The slack upper run of a crawler's steel chain needs a roller midway along each track, 120 a year. The chain's rails pass 47 mm above the roller's axis and lie between 28 and 74 mm either side of the track's middle. The roller turns on a fixed shaft that comes from the machine's side, through two 6205 bearings (52 mm outside, 15 wide). Measured from the track's middle, the bearings occupy 55 to 40 mm on the inner side and 30 to 45 mm on the outer. A 52 × 7 mm shaft seal closes the inner end and a pressed cap, 8 mm deep, the outer. Half the upper run weighs about 0.9 kN, and shocks may triple that. Mud and grit reach it all the time.

Steel rails run on this surface in grit, so wear decides the material: C45, with the tread induction hardened to 52 HRC. The load of under 3 kN is light for a pair of 6205 bearings.

The axis height fixes the diameter at 94 mm. A length of 140 mm reaches 70 mm either side and covers nearly all of the rails' width. There is no flange: the roller only lifts the chain.

The part is turned and bored from both ends, and the bearing seats are ground after hardening. Each seat carries on at 52 mm to the roller's end, so one bore takes the bearing and then the seal or the cap. Between the seats the bore narrows to 46 mm, which leaves a 3 mm shoulder for each outer ring. At the seats 21 mm of wall remains, so the hardened layer stays well away from the bearings.

The model, in CadQuery:

```python
"""Top roller."""

import cadquery as cq

TOP_ROLLER_D = 94
TOP_ROLLER_L = 140
BEARING_OD = 52
BEARING_W = 15
TOP_BEARING_AT = (-55, 30)

TOP_END, TOP_SEAT_IN, TOP_SEAT_OUT = TOP_ROLLER_L / 2, TOP_BEARING_AT[0] + BEARING_W, TOP_BEARING_AT[1]
TOP_SEAT_R = BEARING_OD / 2 - 0.008
TOP_ROLLER = [(BEARING_OD / 2 + 1, -TOP_END), (TOP_ROLLER_D / 2 - 2, -TOP_END), (TOP_ROLLER_D / 2, 2 - TOP_END), (TOP_ROLLER_D / 2, TOP_END - 2), (TOP_ROLLER_D / 2 - 2, TOP_END), (BEARING_OD / 2 + 1, TOP_END),
              (TOP_SEAT_R, TOP_END - 1), (TOP_SEAT_R, TOP_SEAT_OUT), (23, TOP_SEAT_OUT), (23, TOP_SEAT_IN), (TOP_SEAT_R, TOP_SEAT_IN), (TOP_SEAT_R, 1 - TOP_END)]

result = cq.Workplane("XZ").polyline(TOP_ROLLER).close().revolve(360, (0, 0, 0), (0, 1, 0))
```
